Design the metal seat on which a kettle's whistle cap closes. It goes on the end of an enamelled spout 31 mm across, whose 1 mm wall turns in at the outlet to a 25 mm hole, with a 2 mm outer corner radius; the enamel adds 0.18 mm to every face and can't be heated again. The cap's flat plate, 38 mm across, lies on the seat with 1 to 1.5 N and must hold back steam at 0.5 kPa, though a slight leak is allowed. A hinge bracket stands on the spout from 3 mm behind its end face. The seat must leave 23 mm of bore for pouring, and 30,000 a year are wanted.

The seat has to be locked to brittle enamel cold, so it is a thin channel that wraps the lip: 0.4 mm stainless 304, drawn from a washer and polished.

The crown lies on the enamelled end face and gives the cap's plate a flat land about 2.9 mm wide. Outside, a skirt 33 mm across hides the lip's corner. It ends 2.45 mm behind the spout's steel face, just short of the bracket.

Inside, a neck passes through the 25 mm hole and leaves a bore of 23.3 mm. A roller turns its end outward behind the lip, to a radius of 13.6 mm. That is 1.1 mm beyond the edge of the hole, so the ring can't pull off. The neck's bends are 0.6 mm at mid-sheet, which soft 304 can follow.

The neck is 24.1 mm across outside, and the hole is 24.64 mm once enamelled, so the neck slips in with 0.27 mm of room a side. A neck that filled the hole would have no room to slip in, and its bends would cut 0.09 mm into the enamel on the hole's square edges. The smaller neck's bends clear them, and its bore is still over the 23 mm needed.

The model, in CadQuery:

```python
"""Spout ring."""

import cadquery as cq

spout_t = 1
enamel = 0.18
trim_t = 0.4
lip_bore_r = 12.5
ring_r, ring_l, ring_edge = 16.5, 2.45, 1
ring_bend, ring_clinch_r = 0.6, 13.6
neck_play = 0.27  # room a side in the enamelled hole, which also keeps the bends off its edges
plate_z = enamel + trim_t

neck_r, under = lip_bore_r - enamel - neck_play - trim_t / 2, -spout_t - enamel - trim_t / 2

# bend radii on the two faces of the sheet
half = trim_t / 2
edge_out, edge_in = ring_edge + half, ring_edge - half
bend_out, bend_in = ring_bend + half, ring_bend - half

result = (
    cq.Workplane("XZ")
    # From the ring's outer edge, over the lip and down its neck.
    .moveTo(ring_r, -ring_l)
    .lineTo(ring_r, plate_z - edge_out)
    .tangentArcPoint((-edge_out, edge_out))
    .lineTo(neck_r - half + bend_out, plate_z)
    .tangentArcPoint((-bend_out, -bend_out))
    .lineTo(neck_r - half, under - half + bend_out)
    .tangentArcPoint((bend_out, -bend_out))
    .lineTo(ring_clinch_r, under - half)
    # back along the other face of the sheet
    .lineTo(ring_clinch_r, under + half)
    .lineTo(neck_r + half + bend_in, under + half)
    .tangentArcPoint((-bend_in, bend_in))
    .lineTo(neck_r + half, plate_z - trim_t - bend_in)
    .tangentArcPoint((bend_in, bend_in))
    .lineTo(ring_r - trim_t - edge_in, plate_z - trim_t)
    .tangentArcPoint((edge_in, -edge_in))
    .lineTo(ring_r - trim_t, -ring_l)
    .close()
    .revolve(360, (0, 0, 0), (0, 1, 0))
)
```
